One end of a sweeping roller needs a plug that takes the drive. The roller's body is a plastic tube, 50 mm outside and 30 inside, with six lengthwise slots that hold brush strips. Between the slots it has 3.1 mm screw holes at a radius of 20 mm, every 60°.

The drive shaft ends in a steel hexagon, 14 mm across flats and 9 long, its tip chamfered to 13.6 mm in diameter, behind which a 20 mm collar bears on the plug's outer face. A spring at the roller's far end presses it against that collar with 32 N. Users change the roller by hand: they swing this end onto the hexagon without seeing it. The plug must also keep the strips from creeping out. Peak torque is 2.1 N·m, in dry dust. 400 a year.

The user has to find the hexagon blind, and the joint runs dry, so the plug is acetal, which slides on steel without grease. It is turned, and the hexagon is broached right through at 14.2 mm, leaving 0.2 mm of play.

A spigot 5 mm long and 29.8 mm in diameter centres it in the tube. The flange is 54 mm across, wider than the tube, so it closes the ends of the slots and holds the strips in. It is 10 mm thick, which covers the hexagon's 9 mm.

Three countersunk screws at a radius of 20 mm use every second hole in the tube, and their heads stay clear of the shaft's collar.

At 2.1 N·m the six half flats, each touching over about 4 × 7 mm and acting at a mean lever of 2 mm, carry about 6 MPa on average, which acetal stands easily.

A sharp mouth would take the shaft's 13.6 mm tip only within 0.3 mm of centre, too little for a hand that can't see it. So the hexagon's mouth has a 90° countersink 18 mm across: it catches the tip up to 2.2 mm off centre and leaves the collar a ring 1 mm wide to bear on. Together with the chamfer on the tip, it costs the flats about 2 of their 9 mm.

The part in build123d (millimetres):

```python
"""Drive plug."""

import math
from build123d import *

PLATE = 3
PLUG_T = 10
PLUG_D = 54
CORE_BORE = 30
PORT_R = 20
DOG_AF = 14
DOG_PLAY = 0.2
DOG_MOUTH = 18  # leaves the shaft's 20 mm collar a ring to bear on
PLUG_SPIGOT = 5
PLUG_SINK = 8
UP = (0, 0, 1)


def polar(radius, degrees, x=0, y=0):
    return x + radius * math.cos(math.radians(degrees)), y + radius * math.sin(math.radians(degrees))


def at(x, y, z, way=UP):
    """A place whose z points that way."""
    return Plane((x, y, z), z_dir=way).location


def rounded(corners, z=0):
    """A face from corners (x, y) or (x, y, radius)."""
    radii = [c[2] if len(c) > 2 else 0 for c in corners]
    spots = [Vector(c[0], c[1], z) for c in corners]
    turns = []
    for k, (p, r) in enumerate(zip(spots, radii)):
        back, on = (spots[k - 1] - p).normalized(), (spots[(k + 1) % len(spots)] - p).normalized()
        half = math.radians(back.get_angle(on)) / 2
        leg = r / math.tan(half)
        turns.append((p + back * leg, p + (back + on).normalized() * (r / math.sin(half) - r) if r else p, p + on * leg))
    edges = []
    for k, (start, mid, end) in enumerate(turns):
        if radii[k]:
            edges.append(Edge.make_three_point_arc(start, mid, end))
        if (turns[(k + 1) % len(turns)][0] - end).length > 1e-6:
            edges.append(Edge.make_line(end, turns[(k + 1) % len(turns)][0]))
    face = Face(Wire(edges))
    return face if face.normal_at().Z > 0 else -face


def turned(profile):
    """A solid of revolution about z, from corners (radius, z)."""
    with BuildPart() as p:
        with BuildSketch(Plane.XZ):
            add(rounded(profile))
        revolve(axis=Axis.Z)
    return p.part


def drill(d, places, depth=PLATE):
    """Holes in the part that is being built, down the -z of each place."""
    add(bores([(place, d, depth) for place in places]), mode=Mode.SUBTRACT)


def on_level(spots, z, way=UP):
    return [at(x, y, z, way) for x, y in spots]


def bores(holes):
    """Cutters for holes (place, diameter, depth), from just above each place down its -z."""
    return [Solid.make_cylinder(d / 2, depth + 1, Plane.XY.offset(-depth)).moved(place) for place, d, depth in holes]


PLUG_HOLES = [polar(PORT_R, 30 + 120 * k) for k in range(3)]


def plug(bore):
    """An end of the roller, with z outward from the core's end."""
    r = CORE_BORE / 2 - 0.1
    with BuildPart() as p:
        add(turned([(r - 0.5, -PLUG_SPIGOT), (r, 0.5 - PLUG_SPIGOT), (r, 0), (PLUG_D / 2, 0), (PLUG_D / 2, PLUG_T - 1), (PLUG_D / 2 - 1, PLUG_T), *bore]))
        drill(4.5, on_level(PLUG_HOLES, PLUG_T), PLUG_T)
        add([Pos(*hole, PLUG_T) * turned([(0, 0), (PLUG_SINK / 2, 0), (0, -PLUG_SINK / 2)]) for hole in PLUG_HOLES], mode=Mode.SUBTRACT)
    return p.part


with BuildPart() as p:
    add(plug([(0, PLUG_T), (0, -PLUG_SPIGOT)]))
    with BuildSketch():
        RegularPolygon((DOG_AF + DOG_PLAY) / 2, 6, major_radius=False)
    extrude(amount=PLUG_T, both=True, mode=Mode.SUBTRACT)
    add(turned([(0, PLUG_T), (DOG_MOUTH / 2, PLUG_T), (0, PLUG_T - DOG_MOUTH / 2)]), mode=Mode.SUBTRACT)  # lead-in

result = p.part
```
